This piece is the foot of a 17 kg mirror lens that points straight up, and it joins the lens's barrel and central baffle to the instrument. The top of the supporting ring is z = 0. That ring has a 120 mm H7 bore and six 6.6 mm holes on a 160 mm circle through its 12 mm web.

The barrel, 250 mm across, and the baffle's 104 mm flange both stand at z = 20. The baffle has an M95 x 1.5 thread below its flange. The barrel has six dimples at z = 40 for set screws, and an O-ring of 2 mm cord in a 247 mm groove at z = 51. The focuser's neck, 99.88 mm across, rises to z = -24 through a plate whose top is at z = -34.2; no light or dust may enter there. Four M5 cap screws stand on that plate on a 116 mm circle, their heads 8.5 mm across and 5 mm high. Tiltmeters stand 144 mm from the axis. Rain runs down the barrel, and transport adds shocks of 3 g. Two a year.

Everything optical meets here, so alignment shapes the piece. The barrel's 250.12 mm seat and the baffle's thread are cut in one chucking, then the 119.94 mm pilot and the skirt. Barrel and baffle stand on one floor, 20 mm thick, which also gives depth for six M6 threads from below.

The skirt slips over the focuser's neck with 0.06 mm of play and overlaps it by 9.5 mm. It centres the lens on the focuser and closes the light path, and it ends 0.7 mm above the plate. Its 106 mm outside clears the plate's screw heads by 0.75 mm.

The rim seals against the barrel's O-ring, squeezing it by 22%. Its mouth opens to 252 mm, because the relaxed O-ring measures 251 mm and would otherwise be cut. The rim's top slopes outward to shed run-off. The open mouth would still catch over 1 ml of it above the O-ring, so a bead of silicone sealant fills the mouth once the barrel is in.

At 275 mm across, the wall is 12.4 mm thick and carries six M5 set screws, yet clears the tiltmeters by 6.5 mm. The screws' holes open below the O-ring, so they are set with thread sealant to keep the rain out. I turn it from 6061.

The model, in OpenSCAD:

```openscad
// Rear cell. Its rim slopes outward to shed the barrel's run-off, and has a long lead-in for the barrel's O-ring.

$fn = 96;
FN_TURNED = 360;  // facets of the large turned walls
eps = 0.01;

PITCH = 1;  // M6
EDGE = 0.5;  // lead-in chamfer
SLIP = 0.06;  // play of a pilot
PLATFORM_BORE = 100;
Z_LENS = 820;
LENS_PILOT = 120;
LENS_PILOT_H = 8;
LENS_PCD = 160;
SKIRT_D = 106;
Z_SKIRT = 786.5;
CELL_D = 275;
Z_CELL_TOP = 880;
Z_CELL_FLOOR = 840;
Z_BARREL_SCREW = 860;
BARREL_D = 250;
BAFFLE_THREAD = 95;

skirt = Z_SKIRT - Z_LENS;
floor = Z_CELL_FLOOR - Z_LENS;
h = Z_CELL_TOP - Z_LENS;

// A place on a circle, its x pointing outward.
module polar(r, angle, z = 0) {
    rotate([0, 0, angle]) translate([r, 0, z]) children();
}

// A place on a round wall, its z pointing outward.
module radial(r, angle, z) {
    polar(r, angle, z) rotate([0, 90, 0]) children();
}

module ring(pcd, count, z, start = 0) {
    for (k = [0 : count - 1])
        polar(pcd / 2, start + 360 * k / count, z) children();
}

function spot(corner) = [corner[0] / 2, corner[1]];
function toward(a, b, distance) = a + (b - a) / norm(b - a) * distance;

// Half section of a turned piece from [diameter, z] corners; a third number chamfers that corner.
function half_section(corners) = [
    for (k = [0 : len(corners) - 1])
        let (
            n = len(corners),
            corner = corners[k],
            p = spot(corner),
            before = spot(corners[(k + n - 1) % n]),
            after = spot(corners[(k + 1) % n])
        )
        each len(corner) > 2
            ? [toward(p, before, corner[2]), toward(p, after, corner[2])]
            : [p]
];

module hole(d, depth) {
    translate([0, 0, -depth]) cylinder(d = d, h = depth + eps);
}

// What a drill with a 118 degree point takes away.
module drill(d, depth) {
    rotate_extrude()
        polygon(half_section([[0, eps], [0, -depth - d / 2 / tan(59)], [d, -depth], [d, eps]]));
}

module tapped(d, depth) {
    hole(d, depth);
    drill(d - PITCH, depth + 2.5 * PITCH);
}

difference() {
    rotate_extrude($fn = FN_TURNED)
        polygon(half_section([
            [BAFFLE_THREAD, -LENS_PILOT_H],
            [PLATFORM_BORE - SLIP, -LENS_PILOT_H],
            [PLATFORM_BORE - SLIP, skirt, 1],
            [SKIRT_D, skirt, EDGE],
            [SKIRT_D, -LENS_PILOT_H],
            [LENS_PILOT - SLIP, -LENS_PILOT_H, EDGE],
            [LENS_PILOT - SLIP, 0],
            [CELL_D, 0, EDGE],
            [CELL_D, h - 2],
            [BARREL_D + 6, h],
            [BARREL_D + 2, h],
            [BARREL_D + 2 * SLIP, h - 3],
            [BARREL_D + 2 * SLIP, floor],
            [BAFFLE_THREAD, floor]
        ]));

    ring(LENS_PCD, 6, 0) rotate([180, 0, 0]) tapped(6, 11);

    for (a = [30 : 60 : 330])
        radial(CELL_D / 2, a, Z_BARREL_SCREW - Z_LENS)
            hole(5, (CELL_D - BARREL_D) / 2 + 1);
}
```
